- One side wall of the horizontal boom of a palletizing robot; a trolley runs inside.
- Datum: lower corner at the root; x out to the tip, y up.
- It joins a root plate, which offers 313 mm of height, and a tip plate at x 1628 with buffers at y 68. A top sheet joins it to the opposite wall.
- Rail bearer inside: M8 threads at x 106 and every 285 mm after, six in all, y 15.
- A cable chain lies level above the boom at y 232, from x 900 outward.
- Outside: a size 10B bulkhead connector at (121, 168), body 34 x 61 mm, M4 screws 32 x 83 mm apart; a bent 10 mm rod with threaded ends at (366, 163) and (921, 163), spacing true to 2 mm; a cable bracket joined at x 11 to 16, y 206 to 264.
- Inside: an M8 cable clip at (200, 228).
- Root moment of the whole boom: 1.3 kN m. 20 a year.

Bending is greatest at the root and falls toward the tip, and the cable chain needs the top to drop below 232 mm from x 900 on. A straight taper answers both: 310 mm deep at the root, 153 mm at the tip and 223 mm at x 900. It also saves about 4 kg against a full-depth wall.

S235 sheet, 4 mm thick, is ample for strength. Half of 1.3 kN m on a 4 x 310 mm section gives 650,000 / (4 x 310² / 6) = 10 MPa. The depth serves stiffness.

The laser cuts outline and openings in one run. The connector gets a 36 x 65 mm opening with four M4 threads. The bearer's screws pass through 9 mm holes, which leave play for aligning the rails. A hand-bent rod never has its ends exactly in place, so its outer end gets a slot of 15 x 11 mm instead of a round hole. The wall is then welded into the boom and powder-coated.

CAD program (build123d, mm):

```python
"""Far boom side."""

from types import SimpleNamespace as Sizes
from build123d import *

CLEAR = {4: 4.5, 5: 5.5, 6: 6.6, 8: 9, 10: 11, 12: 13.5}


def grid(xs, ys):
    return [(x, y) for x in xs for y in ys]


def pair(half, middle=0):
    return (middle - half, middle + half)


chain_socket = 83
rail_seat_x = -80
lift_block = Sizes(w=90, body=60, length=97, top=42, under=6, flange=16, spots=grid(pair(36), pair(26)), screw=10, tap=16)
carriage_t = 19
carriage_x = rail_seat_x - lift_block.top
root_t, root_x = 13, carriage_x - carriage_t
boom_x = root_x - root_t
boom_tip = -1790
boom_t = 4
boom_z = 1612
root_depth, tip_depth, tip_t = 310, 153, 8
boom_l = boom_x - boom_tip - tip_t
side_screw_outs, side_screw_up = [106 + 285 * k for k in range(6)], 15
clip_spot = (200, 228)
harness_side_spot = (121, 168)
rod_d = 10
rest = Sizes(x=-520, z=1775, length=555, out=60, r=20, play=4)  # the bent rod outside; the cable chain glides on it
WAYS = {"+z": (0, 0, 1), "-z": (0, 0, -1), "+x": (1, 0, 0), "-x": (-1, 0, 0), "+y": (0, 1, 0), "-y": (0, -1, 0)}
ACROSS = {"+z": "+x", "-z": "+x", "+x": "+y", "-x": "-y", "+y": "-x", "-y": "+x"}
CUT = Mode.SUBTRACT


def at(x=0, y=0, z=0, way="+z", turn=0):
    """A place whose z points that way; on an upright face its y points up."""
    return Plane((x, y, z), WAYS[ACROSS[way]], WAYS[way]).location * Rot(0, 0, turn)


def holes(spots, d, depth, face=None):
    """Holes from a face inward; without a face, through a plate of that depth."""
    with Locations(face or at(z=depth)), Locations(*spots):
        Cylinder(d / 2, depth, align=(Align.CENTER, Align.CENTER, Align.MAX), mode=CUT)


def socket_spots(pitch):
    return grid(pair(16), pair(pitch / 2))


def socket_opening(pitch, t, face):
    """Cut-out and M4 holes for a heavy-duty bulkhead housing."""
    with BuildSketch(face, mode=Mode.PRIVATE) as opening:
        RectangleRounded(36, pitch - 18, 3)
    extrude(opening.sketch, -t, mode=CUT)
    holes(socket_spots(pitch), 4, t, face)


def boom_side(stud_spot):
    with BuildSketch(mode=Mode.PRIVATE) as outline:
        Polygon((0, 0), (boom_l, 0), (boom_l, tip_depth), (0, root_depth), align=None)
    extrude(outline.sketch, boom_t)
    holes(grid(side_screw_outs, [side_screw_up]) + [stud_spot], CLEAR[8], boom_t)


with BuildPart() as side:
    boom_side(clip_spot)
    socket_opening(chain_socket, boom_t, at(*harness_side_spot, boom_t))
    holes([(boom_x - rest.x, rest.z - boom_z)], CLEAR[rod_d], boom_t)
    with BuildSketch(), Locations((boom_x - rest.x + rest.length, rest.z - boom_z)):
        SlotOverall(CLEAR[rod_d] + rest.play, CLEAR[rod_d])  # for the chain rest's outer leg
    extrude(amount=boom_t, mode=CUT)

result = side.part
```
